The beam carries half of a wearable seat from a knee hinge. Datum: knee pin; x across, y square to the seat, z up along it. We need 40,000 a year, for outdoor use.

- Knee pin: 14 mm, turns with the beam, between eyes 43 mm apart. The shank's edge stops overextension at z −9, y 8 to 15.
- Strut pin: 12 mm, 45 long, turns in the beam at y −8.1, z 43.9. The strut's head (30.2 wide, R9.3) swings 41 to 117° back from straight down and pushes 4.2 kN, 8.4 for a moment.
- Seat pad: flat back at y 93, z 105 to 251. It presses 736 N at z 175, double for a moment. Four ST3.9 × 13 tapping screws through its 2.5 mm back hold it, at x ±9, z 128 and 172. Two pegs on the beam locate it, in a 4.3 mm hole at z 216 and a slot as wide at z 150.
- Connector: a 10.2 mm stud turns along y at z 243. Its 24 mm high block rocks 13° each way about y 73, at radius 16.2, and splays 13° inward, 52° outward.
- A 30 mm thigh strap crosses at y 73, z 95.

The seat load bends the beam fore and aft: 736 N × (175 − 44) mm = 96 N m at the strut pin. I mould it in PA6-GF30 as a trough, closed at the back and open to the front, where one core forms the ribs inside. The sides are 3.5 mm and the back 3.2 mm.

Behind the pad the beam thins to about 15 mm at z 180. There the sides grow to 4.4 mm, and a 2.2 mm rib runs through each row of screw bosses.

The heel is a pocket open down and back for the strut's swing. Bosses outside it use the pin's full 45 mm, which keeps the nylon near 30 MPa. The hub is 42.4 mm wide, leaving 0.3 mm a side, and its bore is reamed to grip the pin.

At the top a 3.5 mm plate leaves the connector room to rock. A boss lengthens the stud's bearing to 12.5 mm, and a gabled step below ends the splay.

CAD program (CadQuery, mm):

```python
"""Thigh beam."""

from math import cos, radians, sin, tan
import cadquery as cq

PAD_LEAN = 30  # the pad, from plumb
SPLAY = 2  # each leg, outward
STRAP_RISE = 12  # the thigh strap, toward the front
DRAFT = 1
CORE_DRAFT = 0.5
WALL = 3.5
PLAY = 0.3  # sliding faces, a side
PIN_PLAY = 0.3  # running bores, on the diameter; a grooved pin's crests pass them
LEAD_IN = 0.5
KNEE_WIDTH = 55
KNEE_PIN_D, STRUT_PIN_D = 14, 12  # grooved pins DIN 1475, so thick that the nylon bears under 30 MPa; their flush ends stay in view
STRUT_PIN, STRUT_PIN_LENGTH = (-29, 34), 45
THRUST_D, THRUST_HALF = 21, 21.2  # a thrust boss on each side of the hub
HEEL_BOSS_D = (25, 18)  # round each end of the strut's pin: at its root, at its face
HUB_R, HUB_TUBE_R = 12.5, 10.5
SHOULDER, SHOULDER_RIB_X = ((11.3, -4), (17.3, 0)), (-9, 9)  # the beam's stop against overextension, and the ribs behind it
BEAM_HALF, BEAM_EDGE_R, BEAM_BACK_WALL = 20.6, 2.5, 3.2
BEAM_BACK = [(-33.5, 219), (-22.5, 195), (-15.5, 164), (-15, 128), (-17, 95), (-22, 68), (-29, 55), (-37, 48)]
BEAM_HEEL = [(-41.5, 27), (-23, 0)]
BEAM_FRONT = [(21, 38), (25.5, 100)]
LAND, LAND_Z = 93, (107, 252)  # the face that carries the pad
STEP = (81, 230.5)  # where the back steps down to the connector's plate
HEEL_POCKET_HALF, SOCKET_WALL, HEEL_RELIEF = 15.35, 3, (-2.5, 56.5)
BEAM_RIB, BEAM_RIB_Z = 1.8, (128, 150, 172, 194, 216)  # at its crest; cross ribs
BEAM_ZIGZAG, ZIGZAG_ROOT, BEAM_ROOM_TOP = (16, 34.5, 53, 71.5, 90), 2.6, 225.4
TAIL_WALL, TAIL_RIB = 4.4, 2.2  # under the pad, where the beam is shallow, its sides are thicker and a rib runs through each row of screw bosses
GROOVE_Z, GROOVE_W, GROOVE_DEEP, GROOVE_TAPER = (112, 226), 5.5, 1.6, 55
GUSSET_X, GUSSET_T = (-12, -4, 4, 12), 2
GUSSET = [(-19, 78), (-35.5, 48.5), (-27, 50), (-17, 66)]
STRAP_SLOT_AT, STRAP_SLOT = (16, 119), (4, 32)  # for 30 mm webbing
PAD_PILOTS = {BEAM_RIB_Z[0]: 31, BEAM_RIB_Z[2]: 12}  # level and depth
PAD_SCREW_X = (-9, 9)
PAD_SCREWS = [(x, z) for z in PAD_PILOTS for x in PAD_SCREW_X]
PAD_PEG_D, PAD_PEG_H, PAD_PEG_Z, PAD_PEG_ROOT = 4, 2.2, BEAM_RIB_Z[1::3], (23, 10.2)
SCREW_PILOT = 3.4
SCREW_BOSS = 8.4
STRUT_HEAD_R = 9.3
SWIVEL = (73, 243)
STUD_D = 10.2
SWIVEL_BOSS_D, SWIVEL_BOSS_END = 16.4, 80.5  # the stud's bearing on the beam
SPLAY_IN = 15
GABLE, GABLE_SADDLE_R = SPLAY_IN - SPLAY, 14.5  # a saddle in its ridge lets the block rock while it is splayed
BLOCK_H = 24
FAR = 500  # past every piece
UPRIGHT = cq.Plane((0, 0, 0), (0, cos(radians(PAD_LEAN)), -sin(radians(PAD_LEAN))), (1, 0, 0))  # the standing side view, on the beam


def slope(angle):
    return tan(radians(angle))


def turned(point, angle):
    a = radians(angle)
    return (point[0] * cos(a) - point[1] * sin(a), point[0] * sin(a) + point[1] * cos(a))


def from_back(y):
    """The plane at y with x to the right and z up; its normal points back."""
    return cq.Plane.named("XZ", (0, y, 0))


def outline(*points):
    return cq.Wire.makePolygon([cq.Vector(*point) for point in points], close=True)


def oblong(xs, ys):
    return outline((xs[0], ys[0]), (xs[1], ys[0]), (xs[1], ys[1]), (xs[0], ys[1]))


def disc(r, at=(0, 0)):
    return cq.Wire.makeCircle(r, cq.Vector(*at), cq.Vector(0, 0, 1))


def across(width):
    return (-width / 2, width / 2)


def drafted(shapes, plane, depth, draft=DRAFT):
    """Each of the shapes, laid on the plane and raised by depth (sunk, if that is negative), narrowing by the draft."""
    solids = []
    for wire in shapes:
        face = cq.Face.makeFromWires(wire)
        normal = face.normalAt()
        solid = cq.Solid.extrudeLinear(face, normal * abs(depth), taper=draft)
        if normal.z * depth < 0:
            solid = solid.mirror("XY")
        solids.append(solid.moved(cq.Location(plane)))
    return cq.Workplane().newObject(solids)


def pin_bore(d, length, at=(0, 0)):
    """A bore along x through length, with a lead-in at both mouths."""
    r, end = d / 2, length / 2
    half = [(end - LEAD_IN, r), (end + LEAD_IN, r + 2 * LEAD_IN), (end + LEAD_IN, 0)]
    return (
        cq.Workplane("XY", origin=(0, *at))
        .polyline([*half, *[(-x, y) for x, y in half[::-1]]])
        .close()
        .revolve(360, (0, 0), (1, 0))
    )


def pilot(x, z, depth):
    """A cored hole for a tapping screw, with a lead-in, from the pad's face toward the back."""
    r = SCREW_PILOT / 2 + 0.05
    return (
        cq.Workplane("XY", origin=(x, LAND, z))
        .polyline([(0, 0), (r + LEAD_IN, 0), (r, -LEAD_IN), (r - depth * slope(CORE_DRAFT), -depth), (0, -depth)])
        .close()
        .revolve(360, (0, 0), (0, 1))
    )


def beam_wedge(half):
    """The beam's width, which falls toward the back for draft."""
    return (
        cq.Workplane(cq.Plane((0, 0, 0), (1, 0, 0), UPRIGHT.yDir))
        .polyline([(hand * (half + y * slope(DRAFT)), y) for hand, y in ((1, -100), (1, 100), (-1, 100), (-1, -100))])
        .close()
        .extrude(FAR, both=True)
    )


def beam_back():
    """The curve of the beam's back, in the standing side view."""
    return cq.Edge.makeSpline([cq.Vector(*p) for p in (turned(STEP, PAD_LEAN), *BEAM_BACK)])


def beam_front():
    """The front rim from the shoulder to the top, in the standing side view."""
    return [*SHOULDER, *BEAM_FRONT, *[turned((LAND, z), PAD_LEAN) for z in LAND_Z]]


def before_back(depth, half):
    """All that lies more than depth in front of the beam's back, to half on both sides."""
    back = beam_back()
    points = []
    for k in range(13):
        p, along = back.positionAt(k / 12), back.tangentAt(k / 12)
        points.append((p.x - along.y * depth, p.y + along.x * depth))
    return (
        cq.Workplane(UPRIGHT)
        .spline(points)
        .lineTo(points[-1][0], -100)
        .lineTo(150, -100)
        .lineTo(150, points[0][1] + 80)
        .close()
        .extrude(half, both=True)
    )


def beam_body():
    plate = [turned((LAND - WALL, z), PAD_LEAN) for z in (LAND_Z[1] - 0.1, STEP[1] + 0.2)]
    hub_start = turned((HUB_R, 0), 215)
    profile = cq.Workplane(UPRIGHT).moveTo(*SHOULDER[0])
    for point in (*beam_front()[1:], *plate, turned(STEP, PAD_LEAN)):
        profile = profile.lineTo(*point)
    beam = (
        profile.spline(BEAM_BACK, includeCurrent=True)
        .tangentArcPoint(BEAM_HEEL[0], relative=False)
        .lineTo(*BEAM_HEEL[1])
        .lineTo(*hub_start)
        .threePointArc((0, -HUB_R), SHOULDER[0])
        .close()
        .extrude(KNEE_WIDTH / 2, both=True)
        .intersect(beam_wedge(BEAM_HALF))
    )
    beam = beam.edges().filter(lambda e: e.Length() > 150).fillet(BEAM_EDGE_R)  # it runs on round the heel
    for x in GUSSET_X:
        beam = beam.union(cq.Workplane(UPRIGHT).workplane(offset=x).polyline(GUSSET).close().extrude(GUSSET_T / 2, both=True))
    return beam


def beam_groove():
    """Down the back; it narrows to a point."""
    (tip, top), half = GROOVE_Z, GROOVE_W / 2
    shape = outline((0, tip), (half, tip + GROOVE_TAPER), (half, top), (-half, top), (-half, tip + GROOVE_TAPER))
    return drafted([shape], from_back(30), -60, CORE_DRAFT).cut(before_back(GROOVE_DEEP, GROOVE_W))


def heel_pocket():
    """The room for the strut, open down and back."""
    y, z = turned(STRUT_PIN, -PAD_LEAN)
    r, half = STRUT_HEAD_R + PLAY, KNEE_WIDTH / 2
    lip_angle = 87 - PAD_LEAN
    lip, middle = [(y + dy, z + dz) for dy, dz in (turned((r, 0), lip_angle), turned((r, 0), lip_angle / 2))]
    out = turned((60, 0), 177 - PAD_LEAN)
    pocket = (
        cq.Workplane("YZ")
        .moveTo(*lip)
        .threePointArc(middle, (y + r, z))
        .lineTo(y + r, -30)
        .lineTo(-60, -30)
        .lineTo(lip[0] + out[0], lip[1] + out[1])
        .close()
        .extrude(half, both=True)
    )
    relief = (
        cq.Workplane("YZ")
        .polyline([(HEEL_RELIEF[0], z), HEEL_RELIEF, (-20, HEEL_RELIEF[1] + 0.4), (-20, z)])
        .close()
        .extrude(half, both=True)
    )
    pocket = (
        pocket.union(relief)  # under the heel's lip
        .cut(cq.Workplane("YZ").circle(HUB_TUBE_R).extrude(half, both=True))
        .cut(cq.Workplane("YZ").moveTo(5, -20).rect(10, 40).extrude(half, both=True))
    )
    width = 2 * HEEL_POCKET_HALF + 2 * 70 * slope(CORE_DRAFT)
    return pocket.intersect(drafted([oblong(across(width), (-50, 120))], from_back(y + r - 70), -75, CORE_DRAFT))


def rib(a, b, thick):
    """A straight rib from a to b, seen along the pull."""
    a, b = cq.Vector(*a), cq.Vector(*b)
    side = cq.Vector(0, 0, 1).cross((b - a).normalized()) * (thick / 2)
    return cq.Wire.makePolygon([a - side, b - side, b + side, a + side], close=True)


def beam_pegs():
    """They locate the pad: one in a hole, one in a slot."""
    r, taper = PAD_PEG_D / 2, slope(CORE_DRAFT)
    return cq.Workplane().newObject(
        [
            cq.Solid.makeCone(r + root * taper, r - PAD_PEG_H * taper, root + PAD_PEG_H, cq.Vector(0, LAND - root, z), cq.Vector(0, 1, 0))
            for z, root in zip(PAD_PEG_Z, PAD_PEG_ROOT)
        ]
    )


def beam_room():
    """The hollow between the ribs, open to the front."""
    y, z = turned(STRUT_PIN, -PAD_LEAN)
    socket = STRUT_HEAD_R + PLAY + SOCKET_WALL
    deep, half, eaves = LAND + 2, BEAM_HALF, BEAM_ROOM_TOP - BEAM_HALF / 2 * slope(GABLE)
    root = BEAM_RIB + 2 * deep * slope(CORE_DRAFT)
    ribs = [rib((0, -2 * HUB_R), (0, BEAM_ROOM_TOP + 3), root), *[rib((-half, level), (half, level), root - 0.3) for level in (BEAM_ZIGZAG[-1], *BEAM_RIB_Z[:-1])]]
    ribs += [rib((x, -2 * HUB_R), (x, HUB_TUBE_R - 2), root) for x in SHOULDER_RIB_X]
    tail = [*[(x, TAIL_RIB) for x in PAD_SCREW_X], *[(x, 2 * TAIL_WALL) for x in (-half, half)]]
    ribs += [rib((x, BEAM_RIB_Z[0] - 1), (x, BEAM_ROOM_TOP + 3), crest + root - BEAM_RIB) for x, crest in tail]
    for k, (low, high) in enumerate(zip(BEAM_ZIGZAG, BEAM_ZIGZAG[1:])):
        ribs += [rib((hand * half * (k % 2), low), (hand * half * (1 - k % 2), high), ZIGZAG_ROOT) for hand in (-1, 1)]
    strut_socket = (
        cq.Workplane("YZ")
        .moveTo(y - socket, 0)
        .lineTo(y + socket, 0)
        .lineTo(y + socket, z)
        .threePointArc((y, z + socket), (y - socket, z))
        .close()
        .extrude(KNEE_WIDTH / 2, both=True)
    )
    front = outline((-half, -30), (half, -30), (half, eaves), (half / 2, BEAM_ROOM_TOP), (-half / 2, BEAM_ROOM_TOP), (-half, eaves))
    room = (
        before_back(BEAM_BACK_WALL, half)
        .cut(cq.Workplane("YZ").moveTo(-45, -55).rect(90, 290).extrude(KNEE_WIDTH / 2, both=True))
        .cut(strut_socket)
        .cut(cq.Workplane("YZ").circle(HUB_TUBE_R).extrude(KNEE_WIDTH / 2, both=True))
        .intersect(beam_wedge(BEAM_HALF - WALL))
        .intersect(drafted([front], from_back(LAND + 1), deep, CORE_DRAFT))
    )
    for one in drafted(ribs, from_back(-2), -deep - 2, CORE_DRAFT).vals():
        room = room.cut(one)
    return room.cut(drafted([disc(SCREW_BOSS / 2 + 0.4, at) for at in PAD_SCREWS], from_back(LAND - 45), -47, CORE_DRAFT))


def beam_bosses():
    """The hub's thrust faces, and the bosses that lengthen the strut pin's bearing."""
    (root, face), skin = HEEL_BOSS_D, BEAM_HALF - 1.5
    at = cq.Vector(skin, *turned(STRUT_PIN, -PAD_LEAN))
    return (
        cq.Workplane("YZ", origin=(skin, 0, 0))
        .circle(THRUST_D / 2)
        .extrude(THRUST_HALF - skin, taper=5)
        .union(cq.Solid.makeCone(root / 2, face / 2, STRUT_PIN_LENGTH / 2 - skin, at, cq.Vector(1, 0, 0)))
        .mirror("YZ", (0, 0, 0), union=True)
    )


def beam_gable():
    """The step under the connector falls to both sides; its two faces end the splay."""
    y, z = SWIVEL
    room = oblong(across(4 * BEAM_HALF), (-BLOCK_H / 2 - 0.03, BLOCK_H))
    rooms = [room.moved(cq.Location((0, z, 0), (0, 0, 1), hand * GABLE)) for hand in (-1, 1)]
    return drafted([*rooms, disc(GABLE_SADDLE_R, (0, z))], from_back(y), y - LAND + WALL)


def strap_slot():
    """The half of the strap's slot that comes from the right."""
    outer = BEAM_HALF + 2
    slot = oblong(*[across(size) for size in STRAP_SLOT])
    slot = slot.fillet2D(1.5, slot.Vertices()).moved(cq.Location((*STRAP_SLOT_AT, 0), (0, 0, 1), STRAP_RISE))
    return drafted([slot], cq.Workplane(UPRIGHT).workplane(offset=outer).plane, -outer, CORE_DRAFT)


def swivel_boss():
    return drafted([disc(SWIVEL_BOSS_D / 2, (0, SWIVEL[1]))], from_back(LAND - 1), LAND - 1 - SWIVEL_BOSS_END)


def swivel_bore():
    return drafted([disc((STUD_D + PIN_PLAY) / 2, (0, SWIVEL[1]))], from_back(LAND), LAND - SWIVEL_BOSS_END, CORE_DRAFT)


def make_thigh_beam():
    beam = (
        beam_body()
        .union(beam_bosses())
        .cut(beam_gable())
        .cut(heel_pocket())
        .cut(beam_room())
        .union(beam_pegs())
        .union(swivel_boss())
        .cut(beam_groove())
        .cut(swivel_bore())
    )
    for x, z in PAD_SCREWS:
        beam = beam.cut(pilot(x, z, PAD_PILOTS[z]))
    slot = strap_slot()
    return (
        beam.cut(pin_bore(KNEE_PIN_D, 2 * THRUST_HALF))
        .cut(pin_bore(STRUT_PIN_D + PIN_PLAY, STRUT_PIN_LENGTH, turned(STRUT_PIN, -PAD_LEAN)))
        .cut(slot)
        .cut(slot.mirror("YZ", (0, 0, 0)))
    )


result = make_thigh_beam()
```
